Two round rails carry the camera mount under a drone. Hangers join the rails to the plate above, and others, turned over, join them to the tray below.

Requirements, from the rail's axis:
- Rail: 10 mm outside diameter, 1 mm wall, slid in endways; it must be locked against sliding, and released again for service.
- Plate: face 29.5 away, 3 mm thick, with two 3.4 mm holes 9 to each side of the rail, for M3 × 10 screws.
- The next hanger on the same rail is centred only 12 mm further along.
- Load: 65 N of pull away from the plate in a hard landing.
- Dry, dusty air.
- Quantity: 480 a year.

With the next hanger 12 mm away, thickness along the rail matters most. I take 7 mm: it leaves 2 mm of metal beside each M3 thread and 5 mm of air between neighbours. The part is milled from 6061 plate.

The rail passes a 10.2 mm bore with 3.9 mm of metal at its sides. An M4 thread through one side takes a set screw that locks the rail and lets it go again. That side keeps 3 mm of its thickness, so half the pull gives 32.5 / (3.9 × 3) = 2.8 MPa, and strength decides nothing.

Since the load is so small, a 9 mm slot takes out the middle above the bore and leaves two legs of 8.5 mm. Each ends in a foot with an M3 thread 8 mm deep; the screws use 7 of it. The outline is symmetrical, so the same part serves above and below the rail.

The part in OpenSCAD (millimetres):

```openscad
// Rail hanger.

$fn = 96;
eps = 0.01;

pitch = 0.5;  // M3, ISO 261 coarse

rail_d = 10;
rail_drop = 29.5;
rail_hanger = 7;
rail_screws = 9;

foot = rail_screws + 4;

function unit(v) = v / norm(v);

// The arc of radius r that rounds corner b between its neighbours a and c.
function arc(a, b, c, r) =
    let (
        u = unit(a - b),
        v = unit(c - b),
        angle = acos(u * v),
        centre = b + unit(u + v) * r / sin(angle / 2),
        start = b + u * r / tan(angle / 2) - centre,
        from = atan2(start[1], start[0]),
        sweep = sign(cross(b - a, c - b)) * (180 - angle),
        steps = ceil($fn * abs(sweep) / 360)
    )
    [for (i = [0 : steps]) centre + r * [cos(from + sweep * i / steps), sin(from + sweep * i / steps)]];

function point(corner) = [corner[0], corner[1]];

// A polygon; a corner's third number is its radius.
module outline(corners) {
    n = len(corners);
    polygon([
        for (i = [0 : n - 1])
            let (b = point(corners[i]), r = corners[i][2])
            each r > 0
                ? arc(point(corners[(i + n - 1) % n]), b, point(corners[(i + 1) % n]), r)
                : [b]
    ]);
}

// An outline from its right half.
module symmetric(right) {
    n = len(right);
    outline(concat(right, [for (i = [n - 1 : -1 : 0]) [-right[i][0], right[i][1], right[i][2]]]));
}

// A hole down from the origin.
module drill(d, depth) {
    translate([0, 0, -depth])
        cylinder(d = d, h = depth + eps);
}

// Blind thread, drilled three pitches deeper.
module tap(m, depth) {
    drill(m, depth);
    drill(m - pitch, depth + 3 * pitch);
}

difference() {
    rotate([90, 0, 0])
        linear_extrude(height = rail_hanger, center = true)
            symmetric([
                [9, -9, 6],
                [9, 6, 6],
                [foot, 17, 6],
                [foot, rail_drop, 0],
                [4.5, rail_drop, 0],
                [4.5, 11, 4]
            ]);

    rotate([90, 0, 0])
        cylinder(d = rail_d + 0.2, h = rail_hanger + 2 * eps, center = true);

    translate([9, 0, 0])
        rotate([0, 90, 0])
            drill(4, 9);

    for (s = [1, -1])
        translate([s * rail_screws, 0, rail_drop])
            tap(3, 8);
}
```
